- Needed: 400 a year, to close the free end of a picker's slide frame.
- Datum: midway between the rods, on the plane where the side rails end; x points into the frame.
- Two steel rods, 20 mm, at y ±86, z 0. They end at x 4 and have M8 threads in their ends.
- Two side rails: 54 mm high, 3 mm webs with inner faces at y ±133, flanges leaving 48 mm between them. Holes for M5 at x 9, z ±12.
- An air cylinder 29 mm across lies on the centre line, crosses this plane, and slides along when the machine is set. Its tubes lie above it.
- Load: a 12 kg slide near this end, its weight along z or, with the frame swung out, along y.
- Oil mist and dust.

A straight plate between the rods would block the cylinder, so the middle bows down. Its top edge there is at z −17, which leaves 2.5 mm under the 29 mm barrel. The bow is 33 mm deep and 10 thick. If half the slide's weight, 59 N, is pushed through it sideways, the offset of about 34 mm gives 2 N m and roughly 1 MPa.

That shape, with bosses and tongues on one side, is a simple two-part sand casting in A356. It needs no core.

The bosses are 40 mm across and 16 high, with sockets 12 mm deep that hold the rods true; M8 screws with sunk heads come from outside. Tongues 42 mm high slip between the rails' flanges and give the M5 threads their depth. A rib joins each boss to its tongue. The sockets and the two rail seats are milled, since they place rods and rails; most of the rest stays as cast.

The model, in CadQuery:

```python
"""End plate."""

from math import radians, tan

import cadquery as cq

DRAFT, STOCK = 1.2, 2  # of the sand castings

BOTH = (-1, 1)
ROD_D, ROD_Y = 20, 86
SIDE_Y = 136
SIDE_H = 54
SIDE_T = 3
SEAT_Y = SIDE_Y - SIDE_T
END_T = 10
END_BOSS_D = 40
END_BOSS_H = 16
END_DIP = (-17, -50)
TONGUE_H = 18
END_SHOULDER, END_KNEE, END_RIB = 48, (42, 3), (12, 14)  # where its top edge drops into the bow; thickness and height of the rib from each boss to its tongue
ROD_X = 4
END_BOLTS = (9, 12)
BOLT_D, BOLT_PITCH, BOLT_DEPTH = 5, 0.8, 10


def outline(*corners):
    """A polygon through corners (x, y), or (x, y, radius)."""
    face = cq.Face.makeFromWires(
        cq.Wire.makePolygon([cq.Vector(*c[:2]) for c in corners], close=True)
    )
    for c in corners:
        if c[2:]:
            at = cq.Vector(*c[:2])
            corner = min(face.Vertices(), key=lambda v: (v.Center() - at).Length)
            face = face.fillet2D(c[2], [corner])
    return face.outerWire()


def mirrored(*corners):
    """Corners on the +y side, followed by their images on the -y side."""
    return [*corners, *((c[0], -c[1], *c[2:]) for c in reversed(corners) if c[1])]


def flanked(*corners):
    """Corners on the +x side, followed by their images on the -x side."""
    return [*corners, *((-c[0], *c[1:]) for c in reversed(corners) if c[0])]


TONGUE_Y, TONGUE_HALF, END_PARTING = 114, 21, -3
PARTING = cq.Plane(origin=(END_PARTING, 0, 0), xDir=(0, 1, 0), normal=(1, 0, 0))


def drafted(wire, height):
    """A cast lump that narrows away from the parting plane."""
    rim = wire.offset2D(-abs(height) * tan(radians(DRAFT)), "intersection")[0]
    rim = rim.moved(cq.Location(cq.Vector(0, 0, height)))
    return cq.Workplane(obj=cq.Solid.makeLoft([wire, rim]).moved(PARTING.location))


def end_plate_casting():
    """Bowed in the middle, so that the air cylinder passes over it; origin on the face that meets the side rails."""
    top, low = END_DIP
    bow = outline(
        *flanked(
            (26, low, 30),
            (62, -SIDE_H / 2, 20),
            (SIDE_Y + 1, -SIDE_H / 2, 5),
            (SIDE_Y + 1, SIDE_H / 2, 5),
            (END_SHOULDER, SIDE_H / 2, 5),
            (*END_KNEE, 20),
            (24, top, 20),
        )
    )
    casting = (
        drafted(bow, 3)
        .union(drafted(bow, 3 - END_T))
        .faces("<X")
        .edges()
        .fillet(3)
    )

    boss_h = END_BOSS_H - END_PARTING
    boss = cq.Workplane(
        obj=cq.Solid.makeCone(
            END_BOSS_D / 2,
            END_BOSS_D / 2 - boss_h * tan(radians(DRAFT)),
            boss_h,
            cq.Vector(END_PARTING, ROD_Y, 0),
            cq.Vector(1, 0, 0),
        )
    )
    boss = boss.faces(">X").edges().fillet(2)

    tongue = drafted(
        outline(
            (TONGUE_Y, -TONGUE_HALF, 3),
            (SEAT_Y + STOCK, -TONGUE_HALF, 3),
            (SEAT_Y + STOCK, TONGUE_HALF, 3),
            (TONGUE_Y, TONGUE_HALF, 3),
        ),
        TONGUE_H - END_PARTING,
    )
    tongue = tongue.faces(">X").edges().fillet(1)

    for lump in (boss, tongue):
        casting = casting.union(lump).union(lump.mirror("XZ"))

    # the feet of the bosses
    casting = (
        casting.edges("%CIRCLE")
        .filter(lambda e: e.IsClosed() and abs(e.Center().x) < 0.1)
        .fillet(2)
    )

    thick, high = END_RIB
    rib = cq.Sketch().face(
        outline(*mirrored((high, thick / 2 - 0.5, 2), (0, thick / 2, 2), (0, thick), (-1, thick)))
    )
    for j in BOTH:
        casting = casting.union(
            cq.Workplane("XZ", origin=(0, j * ROD_Y, 0))
            .placeSketch(rib)
            .extrude(-j * (TONGUE_Y + 2 - ROD_Y))
        )
    return casting


plate = end_plate_casting()
for j in BOTH:
    plate = plate.cut(
        cq.Workplane("XY")
        .box(TONGUE_H + 1, SIDE_Y + 5 - SEAT_Y, 2 * SIDE_H, centered=(False, True, True))
        .translate((0, j * (SEAT_Y + SIDE_Y + 5) / 2, 0))
    )

# rod sockets, with the screw holes through them and the seats of the screw heads
rods = [(j * ROD_Y, 0) for j in BOTH]
plate = (
    plate.copyWorkplane(cq.Workplane("YZ", origin=(END_BOSS_H, 0, 0)))
    .pushPoints(rods)
    .cboreHole(9, ROD_D, END_BOSS_H - ROD_X)
    .copyWorkplane(cq.Workplane("YZ", origin=(-END_T, 0, 0)))
    .pushPoints(rods)
    .circle(15 / 2)
    .cutBlind(8)
)

# threads for the side rails, and their core holes
bolts = [(END_BOLTS[0], k * END_BOLTS[1]) for k in BOTH]
for j in BOTH:
    for d, depth in (
        (BOLT_D, BOLT_DEPTH),
        (BOLT_D - BOLT_PITCH, BOLT_DEPTH + 3 * BOLT_PITCH),
    ):
        plate = plate.cut(
            cq.Workplane("XZ", origin=(0, j * SEAT_Y, 0))
            .pushPoints(bolts)
            .circle(d / 2)
            .extrude(j * depth)
        )

result = plate
```
